- Joins the turning pad frame of a glass lifter to its slewing bearing.
- Datum: hub axis and the face toward the bearing.
- Bearing: inner ring 280 mm bore, 16 M8 threads on a 296 mm circle. The outer ring, 355 mm, stands still, 1 mm further out than the inner.
- Frame: a drum of 364 mm outside diameter behind, and six radial arms with 50 mm square ends at radius 182 mm: two horizontal, four at 17.3° from the vertical.
- Centre: fixed pivot lugs pass through, with corners at radius 117.5 mm.
- Lock: a 15.8 mm pin at radius 126 mm enters 10 mm deep and must hold 200 N m at every quarter turn.
- Bearing loads: 9 kN pull or 0.9 kN m tipping.
- Made 50 times a year, for outdoor use.

The plate is laser-cut from 12 mm S355 and welded to drum and arms. Its bearing seat, screw holes and notches are machined afterwards, because welding would distort them.

A 240 mm bore clears the fixed lugs by 2.5 mm. The rim is round, with six flats 54 mm wide at radius 182 mm, so each 50 mm arm end meets a straight edge with room for weld.

A recess 1.5 mm deep leaves a 279.9 mm register that centres the bearing by its bore. It runs out to radius 178.5 mm, so the fixed outer ring never touches. Tipping loads a screw with about 4 × 900 / (16 × 0.296) = 760 N, which is light for M8.

The four lock notches are open to the bore and 16.2 mm wide, which leaves the pin 0.4 mm of play. They end at radius 136 mm, inside the register. Four 6.6 mm holes on a 260 mm circle clamp the frame on the mill.

The model, in build123d:

```python
"""Hub plate. A flat for each arm. The index pin drops into one of four notches; the four small holes hold the plate on the mill.

z = 0 is the face toward the drum; the face toward the bearing, the brief's datum, is at z = 12.
"""

from math import cos, radians, sin
from build123d import *

CLEAR = {3: 3.4, 4: 4.5, 5: 5.5, 6: 6.6, 8: 9, 10: 11}
TUBE = 50
ARM_ANGLE = 17.3
HUB_D = 364
HUB_BORE = 240
HUB_T = 12
CLAMP_CIRCLE = 260
SLEW_BORE = 280
SLEW_D = 355
SLEW_INNER_CIRCLE = 296
HUB_SCREWS = 16
SEAT, SEAT_PLAY = 1.5, 0.1  # the recess's depth, and the register's play in the bearing's bore; milled after welding
INDEX_UP = -126
INDEX_NOTCH = 16.2
NOTCH_R = 2 - INDEX_UP  # the notches reach past the pin
RIGHT, LEFT, UP, DOWN, FRONT, BACK = (Vector(v) for v in ((1, 0, 0), (-1, 0, 0), (0, 1, 0), (0, -1, 0), (0, 0, 1), (0, 0, -1)))
STANDING = (Align.CENTER, Align.CENTER, Align.MIN)


def polar(r, angle):
    return r * cos(radians(angle)), r * sin(radians(angle))


def bolt_circle(d, count):
    return [polar(d / 2, (k + 0.5) * 360 / count) for k in range(count)]


HUB_HOLES = bolt_circle(SLEW_INNER_CIRCLE, HUB_SCREWS)
CLAMP_HOLES = bolt_circle(CLAMP_CIRCLE, 4)


def rod(at, along, d, length, mode=Mode.ADD):
    with Locations(Plane(at, z_dir=along)):
        Cylinder(d / 2, length, align=STANDING, mode=mode)


def bore(at, along, d, depth):
    rod(at, along, d, depth, Mode.SUBTRACT)


def holes(points, d, depth, z=0):
    for x, y in points:
        bore((x, y, z), FRONT, d, depth)


HUB_RECESS = (SLEW_BORE - SEAT_PLAY) / 2, SLEW_D / 2 + 1

with BuildPart() as part:
    with BuildSketch():
        Circle(HUB_D / 2 - 1)
        for angle in (0, 90 - ARM_ANGLE, 90 + ARM_ANGLE):
            Rectangle(HUB_D, TUBE + 4, rotation=angle)
        Circle(HUB_BORE / 2, mode=Mode.SUBTRACT)
        for angle in (0, 90):
            SlotCenterToCenter(2 * NOTCH_R, INDEX_NOTCH, rotation=angle, mode=Mode.SUBTRACT)
    extrude(amount=HUB_T)
    with BuildSketch(Plane.XY.offset(HUB_T)):
        Circle(HUB_RECESS[1])
        Circle(HUB_RECESS[0], mode=Mode.SUBTRACT)
    extrude(amount=-SEAT, mode=Mode.SUBTRACT)
    holes(HUB_HOLES, CLEAR[8], HUB_T)
    holes(CLAMP_HOLES, CLEAR[6], HUB_T)

result = part.part
```
